- A double gear in a dish motor's reduction, turning at about 57 rpm.
- Datum: its pin's axis and the spacer face at one end; 12.5 mm free to the plate at the other.
- Pin: 3 mm, fixed, with two bronze bushes 5 mm outside and 4 mm long.
- Driven by a plastic pinion: 13 teeth, module 0.5, shift +0.3, 18 mm away, from −0.75 to 5.25 mm.
- Drives a steel gear: 42 teeth, module 0.8, shift −0.3, 5.5 mm wide, 22 mm away, from 5 to 10.5 mm.
- That gear's shaft is 12.4 mm across below 5 mm.
- Torque at stall: 0.45 N m, either way.
- Quantity: 30,000 a year. Greased, closed case.

The centre distances settle the teeth: 59 of module 0.5 on the wheel and 13 of module 0.8 on the pinion. A 13-tooth pinion would be undercut, so it has a profile shift of +0.3, and the wheel has −0.3 to suit its own mate.

At stall the pinion's teeth carry 450 / 5.2 = 87 N, or 87 / (5.5 × 0.8 × 0.33) = 60 MPa at the root. Sintered steel takes that easily, and one pressing forms both gears, so no joint between them has to carry torque. The gear is then hardened and its bore ground.

The wheel is 4 mm wide and ends before the next gear begins. The pinion is 8 mm long and overlaps that gear at both ends. Total length is 12 mm, which leaves 0.5 mm of end play. The 5 mm bore takes both bushes and leaves 1.9 mm of metal under the pinion's teeth.

The part in CadQuery (millimetres):

```python
"""Third gear."""

import math
import cadquery as cq


def sin(a):
    return math.sin(math.radians(a))


def cos(a):
    return math.cos(math.radians(a))


def tan(a):
    return math.tan(math.radians(a))


def polar(r, a, centre=(0, 0)):
    return (centre[0] + r * cos(a), centre[1] + r * sin(a))


PINION_TEETH = 13
THIRD_TEETH = 59
FINE, COARSE, SHIFT, BACKLASH = 0.5, 0.8, 0.3, 0.06
END_PLAY = 0.25
FRAME_T = 1.5
MOTOR_FACE = 10
STANDOFF_L = 25
FRAME_IN, FRAME_OUT = MOTOR_FACE + FRAME_T, MOTOR_FACE + STANDOFF_L
LONG = 11
THIRD_W = 4
THIRD_L = FRAME_OUT - FRAME_IN - LONG - 2 * END_PLAY
GEAR_BUSH_D = 5


def teeth(module, count, shift=0.0, backlash=BACKLASH, addendum=1.0):
    """Involute teeth of 20 degrees, one of them on +x."""
    pitch = module * count / 2
    base, tip, root = pitch * cos(20), pitch + module * (addendum + shift), pitch - module * (1.25 - shift)
    thickness = module * (math.pi / 2 + 2 * shift * tan(20)) - backlash

    def half_angle(r):
        pressure = math.acos(min(base / r, 1))
        return math.degrees(thickness / 2 / pitch + tan(20) - math.radians(20) - math.tan(pressure) + pressure)

    start = max(base, root + 0.1 * module)
    flank = [(r, half_angle(r)) for r in (start, 0.55 * start + 0.45 * tip, tip)]
    step, foot = 360 / count, flank[0][1]
    outline = cq.Workplane("XY").moveTo(*polar(start, -foot))
    for middle in (k * step for k in range(count)):
        rising, falling = [polar(r, middle - a) for r, a in flank], [polar(r, middle + a) for r, a in flank[::-1]]
        outline = (
            outline.threePointArc(rising[1], rising[2])
            .threePointArc(polar(tip, middle), falling[0])
            .threePointArc(falling[1], falling[2])
            .threePointArc(polar(root, middle + step / 2), polar(start, middle + step - foot))
        )
    return outline.close()


wheel = teeth(FINE, THIRD_TEETH, -SHIFT).extrude(THIRD_W)
pinion = teeth(COARSE, PINION_TEETH, SHIFT).extrude(THIRD_L - THIRD_W).translate((0, 0, THIRD_W))
bore = cq.Workplane("XY").circle(GEAR_BUSH_D / 2).extrude(THIRD_L)

result = wheel.union(pinion).cut(bore)
```
